A robot's plastic skirt is held to the chassis at four points near its corners. One part should serve at all four, turned square to the skirt.

- Chassis side: an M5 screw from above, on a flat support 75 mm over the floor.
- Skirt side: an M5 screw, level, 46 mm over the floor. The part's outer face bears on a rubber washer there.
- From the chassis screw to that face is about 90 mm at the front corners and 83 mm at the rear ones.
- The moulded skirt varies in height; its screw must find its place within 4 mm up or down before it is tightened.
- Load: when the robot drives into a low obstacle it pushes with up to 160 N, so allow 40 N a corner in any level direction.
- Splashes from floor washing.
- 400 a year.

Two reaches and a height that varies would normally mean two parts and shims. Two slots avoid both. The slot in the level leg is 22 mm long with its middle 88 mm from the outer face, so an M5 screw finds room from about 80 to 96 mm and covers both corners. The upright slot lets the skirt screw float 4 mm each way about a point 29 mm below the level leg's underside.

The part is a strip of S235, 18 mm wide and 3 mm thick, laser-cut with both slots and folded once. With the skirt screw at the slot's lower end, 40 N put 40 x 34.5 = 1,380 N mm into the level leg. Beside its slot (18 - 5.5) x 3² / 6 = 19 mm³ are left, which gives 74 MPa. Zinc plating keeps off rust; paint would be scraped away at the slots when the screws are tightened.

CAD program (build123d, mm):

```python
"""Skirt stay. z = 0 is the level leg's underside, 75 mm over the floor, and x = 0 is the outer face."""

from build123d import *

GROOVE_Z = 46
CASTOR_H = 70
BRIDGE_T = 4
BRIDGE_TOP = CASTOR_H + BRIDGE_T
STAY_T = 3
STAY_R = 3
STAY_W = 18
STAY_SLOT = (-88, 22)
STAY_LINE, STAY_Z = [(-104, 1.5), (-1.5, 1.5), (-1.5, -39)], BRIDGE_TOP + 1
STAY_FLOAT = 4  # the skirt screw's travel up and down from the middle of the upright slot
CLEAR = {3: 3.4, 4: 4.5, 5: 5.5, 6: 6.6, 8: 9}  # ISO 273 clearance holes


def folded(line, thickness, radius, width):
    """Bent sheet along a middle line in the XZ plane."""
    with BuildPart() as sheet:
        with BuildSketch(Plane.XZ):
            with BuildLine():
                FilletPolyline(*line, radius=radius + thickness / 2)
            trace(line_width=thickness)
        extrude(amount=width / 2, both=True)
    return sheet.part


with BuildPart() as stay:
    add(folded(STAY_LINE, STAY_T, STAY_R, STAY_W))
    with BuildSketch():
        with Locations((STAY_SLOT[0], 0)):
            SlotOverall(STAY_SLOT[1], CLEAR[5])
    extrude(amount=STAY_T, mode=Mode.SUBTRACT)
    with BuildSketch(Plane.YZ):
        with Locations((0, GROOVE_Z - STAY_Z)):
            SlotCenterToCenter(2 * STAY_FLOAT, CLEAR[5], rotation=90)
    extrude(amount=-STAY_T, mode=Mode.SUBTRACT)

result = stay.part
```
